This is the lower cover for the front right corner of a mobile robot. Measure from the robot's middle: ahead, to the right, and up from the floor.

**Outline.** The front face lies 700 ahead and the side face 460 to the right. The corner between them is cut from (700 ahead, 370 right) to (530, 460). Neighbouring covers end 211.5 right on the front and 458.5 ahead on the side; their tops are at 178 high.

**Chassis.** Walls stand 600 ahead and 345 right, with a 60 x 60 cut corner. Each has an M5 thread 190 high, one at 250 right and one at 485 ahead. The screws have captive washers, 15 mm across. The chassis is welded, so allow 1.5 mm of error.

**Below.** A rubber bumper's top is at 62. Stop bars stand 19 mm behind the outer faces, 52 to 77 high.

A laser scanner's beam sweeps at 200 high. Expect kicks. 200 a year.

At 200 a year the cover is folded from one blank of 1.9 mm 5052 aluminium, which bends without cracking, and powder coated. Its cut edges are broken 0.3 mm for the hands that take it off.

The level top at 178 reaches back to the chassis. Three walls fold down along the front, the cut corner and the side, and close up to a hairline. Two tabs fold up against the chassis walls and end at 199, just under the scanner's beam. Their slots are 10 x 8 mm for M5, which gives 2.5 mm of play sideways and 1.5 up and down.

The screws hold the top only. At the bottom an 18 mm lip folds inward and rests on the bumper. A kick moves it 1 mm before it meets the stop bars, so the sheet isn't left to take the blow alone. Seams to the neighbours are 3 mm.

CAD program (FreeCAD, mm):

```python
"""Plain corner cover.

The origin lies on the floor under the robot's middle; ahead is -y and right is -x. The cover is drawn on the left and mirrored.
"""

import math
import FreeCAD as App
import Part
from FreeCAD import Vector

COVER_T = 1.9
BEND_R = 2  # inside radius
BEND = BEND_R + COVER_T  # outside radius
CORNER_RELIEF = 1  # a bend ends so far short of a box corner
CORNER_GAP = 0.3
CLEAR = {5: 5.5}  # clearance holes, ISO 273 medium
EDGE_BREAK = 0.3  # on the cut edges that a hand meets, brushed on the flat blank
SMALL_CONTOUR, SMALL_EDGE = 100, 5  # on folded pieces, screw holes and corner reliefs under these lengths are drawn without it
HALF_L = 700  # the rear half repeats the front
HALF_W = 460
NOSE_X = 370  # half the end face
FLANK_Y = 530  # where the cut corner meets the side
FLOOR_Z = 52  # top of the floor plate
BUMPER_H = 10
SKIRT_Z = FLOOR_Z + BUMPER_H
SLOT_LOW = 178  # the scanners look out above this height
SEAM_X, SEAM = 213, 3
SEAM_Y = 460
SKIRT_LIP, COVER_TAB = 18, 21
COVER_SLOT = (10, 8)
TAB_SCREW = 12  # cover screws lie so far from the slot's floor
CORNER_SCREW_X, CORNER_SCREW_Y = 250, 485
CORE_X, CORE_Y, CORE_CUT = 345, 600, 60  # outer faces of the welded box, and its cut corners


def inset(corners, by):
    """The corners of a counter-clockwise outline whose edges have moved in, each by its own distance."""
    points = [Vector(*c) for c in corners]
    ways = [(b - a).normalize() for a, b in zip(points, points[1:] + points[:1])]
    return [p + (ways[k] * by[k - 1] - ways[k - 1] * by[k]) * (1 / ways[k - 1].cross(ways[k]).z) for k, p in enumerate(points)]


def outline(corners, z):
    points = [Vector(p.x, p.y, z) for p in corners]
    return Part.Face(Part.makePolygon(points + points[:1]))


def rounded(points, radius):
    """The edges of an open path whose right-angled corners are rounded."""
    edges, last = [], points[0]
    for before, p, after in zip(points, points[1:], points[2:]):
        u, v = (before - p).normalize(), (after - p).normalize()
        start, end = p + u * radius, p + v * radius
        middle = p + (u + v) * (radius * (1 - math.sqrt(0.5)))
        edges += [Part.LineSegment(last, start).toShape(), Part.Arc(start, middle, end).toShape()]
        last = end
    return edges + [Part.LineSegment(last, points[-1]).toShape()]


def sheet_section(points, normal):
    """The section of bent sheet: points run along its outside, with sharp corners; the metal lies to their left."""
    ways = [(b - a).normalize() for a, b in zip(points, points[1:])]
    left = [normal.cross(w) for w in ways]
    back = [p + (a + b) * (COVER_T / (1 + a.dot(b))) for p, a, b in zip(points, left[:1] + left, left + left[-1:])]
    edges = rounded(points, BEND)
    edges.append(Part.LineSegment(points[-1], back[-1]).toShape())
    edges += rounded(back[::-1], BEND_R)
    edges.append(Part.LineSegment(back[0], points[0]).toShape())
    return Part.Face(Part.Wire(edges))


def screw_slot(middle, angle):
    """A cutter for a cover screw's slot, long in x before it is turned about z."""
    length, height = COVER_SLOT
    depth = 20
    slot = Part.makeBox(length, depth, height, Vector(-length / 2, -depth / 2, -height / 2))
    slot = slot.makeFillet(CLEAR[5] / 2, [e for e in slot.Edges if e.Length > depth - 1])
    return slot.transformed(App.Placement(middle, App.Rotation(Vector(0, 0, 1), angle)).toMatrix())


def flange(a, b, z, way, height, lip=0):
    """A flange on the edge a to b of a level sheet, whose outside lies at z; it folds up (way 1) or down, with a return lip."""
    start, end = (b, a) if way > 0 else (a, b)
    along, up = (end - start).normalize(), Vector(0, 0, way)
    out = up.cross(along)
    path = [(-COVER_T, 0), (BEND, 0), (BEND, height)]
    if lip:
        path.append((BEND - lip, height))
    points = [Vector(start.x, start.y, z) + out * x + up * y for x, y in path]
    return sheet_section(points, along).extrude(end - start)


def folded_tray(corners, walls, z, way, height, lip, tabs, back):
    """A level sheet with its outside at z. The edges in walls fold to one side and close their corners, those in tabs
    fold to the other; those in back are only cut back. A hairline stays open at each corner."""
    count = len(corners)
    base = inset(corners, [BEND if k in (*walls, *tabs, *back) else 0 for k in range(count)])
    ways = [(base[(k + 1) % count] - p).normalize() for k, p in enumerate(base)]
    sheet = outline(base, z).extrude(Vector(0, 0, way * COVER_T))
    parts = []
    for k in (*walls, *tabs):
        before, after = (k - 1) % count, (k + 1) % count
        relief = [CORNER_RELIEF * (j in walls) + BEND * (j in back) for j in (before, after)]
        a, b = base[k] + ways[k] * relief[0], base[after] - ways[k] * relief[1]
        if k in tabs:
            parts.append(flange(a, b, z + way * COVER_T, -way, COVER_TAB + COVER_T))
            continue
        parts.append(flange(a, b, z, way, height, lip))
        ears = [(j in walls) * (BEND_R * math.tan(ways[k].getAngle(ways[j]) / 2) - CORNER_GAP / 2) for j in (before, after)]
        a, b, out = base[k] - ways[k] * ears[0], base[after] + ways[k] * ears[1], ways[k].cross(Vector(0, 0, 1))
        wall = [a + out * BEND_R, a + out * BEND, b + out * BEND, b + out * BEND_R]
        parts.append(outline(wall, z + way * BEND).extrude(Vector(0, 0, way * (height - 2 * BEND))))
    sheet = sheet.multiFuse(parts).removeSplitter()
    for k in walls:
        if (k - 1) % count in walls:  # the lips meet in a mitre
            inward = Vector(0, 0, 1).cross(ways[k] + ways[k - 1])
            mitre = Part.makeBox(2 * lip, CORNER_RELIEF, 3 * COVER_T, Vector(0, -CORNER_RELIEF / 2, -1.5 * COVER_T))
            mitre.Placement = App.Placement(Vector(base[k].x, base[k].y, z + way * height), App.Rotation(Vector(1, 0, 0), inward))
            sheet = sheet.cut(mitre)
    return sheet.removeSplitter()


def break_edges(sheet, t, size):
    """Chamfers a folded sheet's edges between its two sides and its cut faces."""
    cut_edges, contours = [], []
    for face in sheet.Faces:
        if face.Area < t * face.OuterWire.Length / 2:
            cut_edges += face.Edges
        else:
            contours += [wire for wire in face.Wires if wire.Length > SMALL_CONTOUR]
    edges = [e for wire in contours for e in wire.Edges if e.Length > SMALL_EDGE and any(e.isSame(c) for c in cut_edges)]
    return sheet.makeChamfer(size, edges)


# The sheet forms the slot's floor, its walls the outside; its tabs are screwed to the chassis in the slot.
x, y = SEAM_X + SEAM / 2, SEAM_Y + SEAM / 2
corners = [
    (x, -HALF_L),
    (NOSE_X, -HALF_L),
    (HALF_W, -FLANK_Y),
    (HALF_W, -y),
    (CORE_X, -y),
    (CORE_X, -(CORE_Y - CORE_CUT)),
    (CORE_X - CORE_CUT, -CORE_Y),
    (x, -CORE_Y),
]
cover = folded_tray(corners, [0, 1, 2], SLOT_LOW, -1, SLOT_LOW - SKIRT_Z, SKIRT_LIP, [4, 6], [5])
cover = cover.cut(screw_slot(Vector(CORNER_SCREW_X, -CORE_Y, SLOT_LOW + TAB_SCREW), 0))
cover = cover.cut(screw_slot(Vector(CORE_X, -CORNER_SCREW_Y, SLOT_LOW + TAB_SCREW), 90))
cover = cover.mirror(Vector(0, 0, 0), Vector(1, 0, 0))

result = break_edges(cover, COVER_T, EDGE_BREAK)
Part.show(result)
```
